Two gears at the front of a robot's wrist run in grease, in an open aluminium case. The cover must keep the grease in and the welding dust out.
- Datum: the tool flange's axis. The small gear's axis is 59 mm away.
- The case's rim follows circles of 55 and 40 mm radius round these axes, joined by tangents. The gear rooms inside have radii of 45 and 19.5 mm. The gears' faces lie 1 mm behind the rim.
- The flange, 80 mm in diameter, passes out through the cover. A shaft seal of 80 x 88 x 4 mm runs on it and needs a seat.
- The flange's front face is 10 mm ahead of the rim. Tools wider than the flange may be mounted there.
- The flange's front face has a dimple 36 mm from its axis. With the joint at zero, and seen from the front with the small gear on the left, it stands straight above the axis. The cover needs a dimple in line with it.
- Low weight matters at the end of the arm.
- 40 a year.

The seal sets the thickness: it is 4 mm wide, so it lies flush in a 4 mm plate. The lead-in takes 0.8 mm of the seat, and the other 3.2 mm grip the seal, which is enough for grease without pressure. The seat has no shoulder, and the big gear turns 1 mm behind it, so the depth must be set from the front. The seal goes in last, with the cover screwed on: a flat-ended sleeve, 82 mm inside and 94 mm outside, passes over the flange and presses it in until the sleeve meets the cover's face, which stops the seal flush. In 6061-T6 the cover stays light, and the seat can be bored cleanly. The outline is cut by laser, and the 88 mm seat is then bored on the mill with a lead-in for the seal.

The outline stands 1 mm outside the case's rim all round, so a cast edge that is slightly off does not show.

Eight M3 button heads press it on to a film of sealant. Five lie on a 101 mm circle round the flange, in the rim outside the gear room. The sixth place on that circle would open into the small gear's side, so three screws go round that gear instead, 34 mm from its axis. The heads stay over 4 mm behind the flange's face, clear of a wide tool.

CAD program (FreeCAD, mm):

```python
"""Gear cover. Lies on flange sealant, and holds the seal of the tool flange."""

import math
import FreeCAD as App
import Part
from FreeCAD import Vector

CLEARANCE = {3: 3.4, 4: 4.5, 5: 5.5, 6: 6.6, 8: 9, 10: 11, 12: 13.5, 16: 18}
LEAD_IN = 0.8  # chamfer at the mouth of every seat
DRILL_POINT = math.tan(math.radians(20))  # a 140 degree point's height over its radius


def circle(pcd, count, start=0):
    return tuple((pcd / 2 * math.cos(a), pcd / 2 * math.sin(a)) for a in (math.radians(start + 360 * k / count) for k in range(count)))


def zero_mark(x, y, z):
    """One of the two dimples that stand in line when a joint is at zero."""
    r, depth = 3 / 2, 1.5
    bottom = z + 0.5 - depth
    point = Part.makeCone(0, r, r * DRILL_POINT, Vector(x, y, bottom - r * DRILL_POINT))
    return Part.makeCylinder(r, depth, Vector(x, y, bottom)).fuse(point)


def two_circles(r0, r1, distance):
    """Circles at the origin and at (distance, 0), and the tangents between them."""
    slant = math.asin((r0 - r1) / distance)
    a, b = [Vector(u + r * math.sin(slant), r * math.cos(slant), 0) for u, r in ((0, r0), (distance, r1))]
    c, d = Vector(b.x, -b.y, 0), Vector(a.x, -a.y, 0)
    return Part.Face(Part.Wire([
        Part.LineSegment(a, b).toShape(),
        Part.Arc(b, Vector(distance + r1, 0, 0), c).toShape(),
        Part.LineSegment(c, d).toShape(),
        Part.Arc(d, Vector(-r0, 0, 0), a).toShape(),
    ]))


GEAR_CASE_R = (55, 40)
WRIST_TEETH = (84, 34)
WRIST_MODULE = 1
WRIST_CENTRES = WRIST_MODULE * sum(WRIST_TEETH) / 2
FLANGE_SEAL_D, GEAR_COVER_T = 88, 4

# Gear cover screws
points = circle(101, 6)[1:] + ((WRIST_CENTRES, -34), (WRIST_CENTRES + 34, 0), (WRIST_CENTRES, 34))
holes = [Part.makeCylinder(CLEARANCE[3] / 2, GEAR_COVER_T, Vector(x, y, 0)) for x, y in points]

# seal's seat
r = FLANGE_SEAL_D / 2
seat = Part.makeCylinder(r, GEAR_COVER_T + 0.5 - LEAD_IN, Vector(0, 0, -0.5))
seat = seat.fuse(Part.makeCone(r, r + LEAD_IN, LEAD_IN, Vector(0, 0, GEAR_COVER_T - LEAD_IN)))

sketch = two_circles(GEAR_CASE_R[0] + 1, GEAR_CASE_R[1] + 1, WRIST_CENTRES)
part = sketch.extrude(Vector(0, 0, GEAR_COVER_T))
cuts = [*holes, seat, zero_mark(0, -(FLANGE_SEAL_D / 2 + 5), GEAR_COVER_T)]

result = part.cut(cuts).removeSplitter()
Part.show(result)
```
